Under a rover's controller board runs 22 V power wiring, and a barrier must keep the two apart if a lead comes loose. From the rover's centre, with y to the rear and z from the top of two ledges, the ledges' inner edges are at x = ±69. A bridge plate from y = −130 to −66 clamps the barrier onto them with M3 screws at x = ±88, y = −118 and −78. The board, 80 mm square, is centred at x = 28, y = −112. Below, a battery strap reaches up to z = −47. One ledge has a cable grommet, 18 mm across, at x = 114, y = −60. It carries no load in a dry room; 100 are needed each year.

The barrier must insulate and be light, and it has to reach past the bridge on both sides without drooping. Polypropylene 0.5 mm thick insulates well, but lying flat it would hang limp at its free ends.

It is therefore bent into a trough between the ledges. The curve stiffens the 38 mm that stand out in front of the bridge and the 36 mm behind it. The sides drop at 44° just inside the ledges' edges and meet in a 50 mm radius. The lowest point is 44 mm down, about 3 mm above the battery strap.

The flat edges are clamped under the bridge by its own four screws, through 3.4 mm holes. One edge reaches to 116 mm. The other stops at 98 mm, 7 mm short of the grommet. The front narrows to a nose, but only from y = −160. A nose that began at y = −140, where the wide flat edges end, would leave one front corner of the board uncovered: over 12 mm of the board's depth and up to 17 mm of its width, a loose 22 V lead could touch the board. Between x = −75 and 75 the sheet therefore runs on to y = −160, which is 8 mm past the board's front edge and 7 mm past its side.

The blank is laser-cut and bent hot over a simple form, which needs no mould.

The model, in build123d:

```python
"""Guard sheet. The insulating sheet that sags from ledge to ledge under the controller."""

from math import radians, sin, tan
from build123d import *

SIDES = (1, -1)
CLEAR = {3: 3.4, 4: 4.5, 5: 5.5, 8: 8.4}
SHEET = 1.5
BEND_R = 2
BODY_X = 134
FLOOR_Z, FLOOR_T = 112.5, 2.5
FLOOR_TOP = FLOOR_Z + FLOOR_T
LEDGE_Z = 208
WALL_H = LEDGE_Z - FLOOR_TOP
GUARD_T, GUARD_X, GUARD_Y, GUARD_NOSE = 0.5, (-116, 98), (-140, -30), -168
GUARD_EDGE, GUARD_ANGLE, GUARD_RADII = 66, 44, (6, 50, 6)
GUARD_FRONT = (75, -160)  # the sheet runs on to here, past the board's corner at (68, -152), before it narrows
BRIDGE_HOLES = [(x * 88, y) for x in SIDES for y in (-118, -78)]


def bent(plane, corners, width, t=SHEET, radii=None):
    """Folded sheet: its middle line runs through the corners in the plane, and it is width wide about that plane."""
    points = [Vector(*c) for c in corners]
    ways = [(b - a).normalized() for a, b in zip(points, points[1:])]
    beside = lambda p, way, side: p + Vector(-way.Y, way.X) * side
    with BuildPart() as sheet:
        with BuildSketch(plane):
            with BuildLine():
                for side in (t / 2, -t / 2):
                    here = beside(points[0], ways[0], side)
                    for p, a, b, r in zip(points[1:], ways, ways[1:], radii or [BEND_R] * len(points)):
                        back = (r + t / 2) * tan(radians(a.get_angle(b)) / 2)
                        start, end = beside(p - a * back, a, side), beside(p + b * back, b, side)
                        Line(here, start)
                        TangentArc(start, end, tangent=a)
                        here = end
                    Line(here, beside(points[-1], ways[-1], side))
                for p, way in ((points[0], ways[0]), (points[-1], ways[-1])):
                    Line(beside(p, way, t / 2), beside(p, way, -t / 2))
            make_face()
        extrude(amount=width / 2, both=True)
    return sheet.part


def section(y):
    """The plane across the rover at y, with x and z as its axes."""
    return Plane.XZ.offset(-y)


mid, angle = GUARD_T / 2, radians(GUARD_ANGLE)
line = [(GUARD_X[0], mid), (-GUARD_EDGE, mid), (0, mid - GUARD_EDGE * tan(angle)), (GUARD_EDGE, mid), (GUARD_X[1], mid)]
trough = (GUARD_RADII[1] + GUARD_T) * sin(angle) + 1
with BuildPart() as guard:
    add(bent(section((GUARD_NOSE + GUARD_Y[1]) / 2), line, GUARD_Y[1] - GUARD_NOSE, GUARD_T, GUARD_RADII))
    with BuildSketch():
        Polygon((trough, GUARD_NOSE), (BODY_X, GUARD_NOSE), (BODY_X, GUARD_Y[0]), (GUARD_FRONT[0], GUARD_Y[0]), GUARD_FRONT, (GUARD_EDGE - 3, GUARD_FRONT[1]), align=None)
        mirror(about=Plane.YZ)
    extrude(amount=WALL_H, both=True, mode=Mode.SUBTRACT)
    with Locations(*BRIDGE_HOLES):
        Hole(CLEAR[3] / 2)

result = guard.part
```
